Design the nut that closes an ER32 collet in a milling chuck and pulls it out again on loosening; 10,000 are needed a year. Measured from the end face of the chuck's nose, an M40 × 1.5 thread runs 17.5 mm back (its first 1.2 mm chamfered), with a shoulder at 19.5 mm, while the free collet's head has its 33 mm rim 7.2 mm ahead, tapers forward from it at 30° a side over 5.5 mm, and has a groove 29.2 mm across and 3.6 mm wide behind it; closing by 1 mm sinks the collet 3.6 mm into the nose. A UM spanner for a 50 mm nut with six slots, 6.5 mm wide and 3 mm deep, applies up to 135 N m (21 kN thrust), and the nut runs at 8,000 rpm in coolant, stopping at any angle, with no balancing of single pieces.

Closing 1 mm takes 3.56 mm of collet travel plus 0.87 mm as the head shrinks under the 30° cone: 4.42 mm. The lip's rear face, 8 mm from the front, allows 5.0 mm before it meets the nose. The 24.5 mm length gives 6.7 turns at first touch and stops 3 mm before the shoulder.

A centred lip with 1.5 mm of hold would need the head to close 3 mm. So the 32.6 mm lip bore sits 1.3 mm off centre: the collet hooks in tilted, then snaps upright. Three 2 mm holes in the rear face, on the lip's wide side, offset its 12.9 g·mm.

It is turned from 42CrMo4 bar, milled, hardened to about 50 HRC and blackened; cone and thread are then ground in one holding, with a recess behind the cone and a relief ahead of the thread. The slots leave 1.8 mm of wall over that relief; 21 kN on 570 mm² there gives 37 MPa.

The model, in CadQuery:

```python
"""Clamping nut. z = 0 is its front, and the nut runs back from there toward -z.

When the cone first touches a free collet, the end face of the chuck's nose is at z = -13.0.
"""

from math import radians, tan
import cadquery as cq

FLOOR_FILLET = 0.76  # round the floors of the spanner slots, against quench cracks
THREAD_D = 40
DRILL_POINT = 140
NUT_D, NUT_L, NUT_FACE_D, BEVEL_ANGLE, NUT_CHAMFER = 50, 24.5, 41, 30, 0.6
SLOTS, SLOT_W, SLOT_L, SLOT_DEPTH = 6, 6.5, 14.5, 3  # for the UM spanner
OPENING_D, LAND, OPENING_CHAMFER = 26.7, 0.4, 0.2
SEAT_ANGLE = 30  # bears on the collet's head
RECESS_D, RECESS_W = 36, 1.3  # room for the rim of the collet's head
LIP_D, LIP_OFFSET, LIP_FRONT, LIP_BACK = 32.6, 1.3, 6.5, 8  # off-centre extractor lip
LIP_LEAD_IN, LIP_LEAD_OUT = 0.3, 0.2  # chamfers over which the collet's head snaps in and out
BALANCE_HOLES, BALANCE_D, BALANCE_DEPTH = 3, 2, 7.7  # they offset the weight of the lip's wide side
BALANCE_R, BALANCE_SPACING = (NUT_D + THREAD_D) / 4, 15  # midway in the rear face; degrees apart
UNDERCUT_D, UNDERCUT_END, UNDERCUT_ANGLE, UNDERCUT_FILLET = 40.4, 10.5, 30, 0.8  # thread relief
LEAD_IN = 0.3  # chamfer at the start of the thread


def slope(angle):
    return tan(radians(angle))


def drill_cone(d, pilot_d):
    """Length of the cone that a drill's point leaves, from d down to pilot_d (0 for the full point)."""
    return (d - pilot_d) / 2 / slope(DRILL_POINT / 2)


BEVEL_L = (NUT_D - NUT_FACE_D) / 2 * slope(BEVEL_ANGLE)
NUT_THREAD_END = UNDERCUT_END + (UNDERCUT_D - THREAD_D) / 2 / slope(UNDERCUT_ANGLE)
SEAT_DEPTH = LIP_FRONT - RECESS_W
SEAT_D = OPENING_D + 2 * (SEAT_DEPTH - LAND) * slope(SEAT_ANGLE)

outer, thread, lip = NUT_D / 2, THREAD_D / 2, LIP_D / 2

# Bevelled blank
nut = (
    cq.Workplane("XZ")
    .polyline([(0, 0), (0, -NUT_L), (outer - NUT_CHAMFER, -NUT_L), (outer, NUT_CHAMFER - NUT_L),
               (outer, -BEVEL_L), (NUT_FACE_D / 2, 0)])
    .close()
    .revolve(360, (0, 0), (0, 1))
)

# Opening, pressure cone and recess, ahead of the lip
opening = (
    cq.Workplane("XZ")
    .polyline([(0, 0), (0, -LIP_FRONT), (RECESS_D / 2, -LIP_FRONT), (RECESS_D / 2, -SEAT_DEPTH),
               (SEAT_D / 2, -SEAT_DEPTH), (OPENING_D / 2, -LAND), (OPENING_D / 2, -OPENING_CHAMFER),
               (OPENING_D / 2 + OPENING_CHAMFER, 0)])
    .close()
    .revolve(360, (0, 0), (0, 1))
)
nut = nut.cut(opening)

# Thread and its relief, behind the lip
bore = (
    cq.Workplane("XZ")
    .moveTo(0, -LIP_BACK)
    .lineTo(0, -NUT_L)
    .lineTo(thread + LEAD_IN, -NUT_L)
    .lineTo(thread, LEAD_IN - NUT_L)
    .lineTo(thread, -NUT_THREAD_END)
    .lineTo(UNDERCUT_D / 2, -UNDERCUT_END)
    .lineTo(UNDERCUT_D / 2, -LIP_BACK - UNDERCUT_FILLET)
    .tangentArcPoint((-UNDERCUT_FILLET, UNDERCUT_FILLET))
    .close()
    .revolve(360, (0, 0), (0, 1))
)
nut = nut.cut(bore)

# The off-centre bore leaves a crescent, the lip that hooks into the collet's groove
lip_bore = (
    cq.Workplane("XZ", origin=(LIP_OFFSET, 0, 0))
    .polyline([(0, -LIP_BACK), (lip + LIP_LEAD_IN, -LIP_BACK), (lip, LIP_LEAD_IN - LIP_BACK),
               (lip, -LIP_FRONT - LIP_LEAD_OUT), (lip + LIP_LEAD_OUT, -LIP_FRONT), (0, -LIP_FRONT)])
    .close()
    .revolve(360, (0, 0), (0, 1))
)
nut = nut.cut(lip_bore)

# Balance holes in the rear face, on the lip's wide side
hole = (
    cq.Workplane("XZ")
    .polyline([(0, 0), (BALANCE_D / 2, 0), (BALANCE_D / 2, BALANCE_DEPTH),
               (0, BALANCE_DEPTH + drill_cone(BALANCE_D, 0))])
    .close()
    .revolve(360, (0, 0), (0, 1))
)
holes = (
    cq.Workplane("XY", origin=(0, 0, -NUT_L))
    .polarArray(BALANCE_R, 180 - (BALANCE_HOLES - 1) / 2 * BALANCE_SPACING, BALANCE_SPACING,
                BALANCE_HOLES, fill=False)
    .eachpoint(lambda loc: hole.val().moved(loc), useLocalCoordinates=True)
)
nut = nut.cut(holes)

# Spanner slots, open to the front
slot = (
    cq.Workplane("YZ", origin=(outer - SLOT_DEPTH, 0, 0))
    .slot2D(2 * SLOT_L, SLOT_W, 90)
    .extrude(2 * SLOT_DEPTH)
    .faces("<X")
    .edges()
    .fillet(FLOOR_FILLET)
)
for i in range(SLOTS):
    nut = nut.cut(slot.rotate((0, 0, 0), (0, 0, 1), i * 360 / SLOTS))

result = nut
```
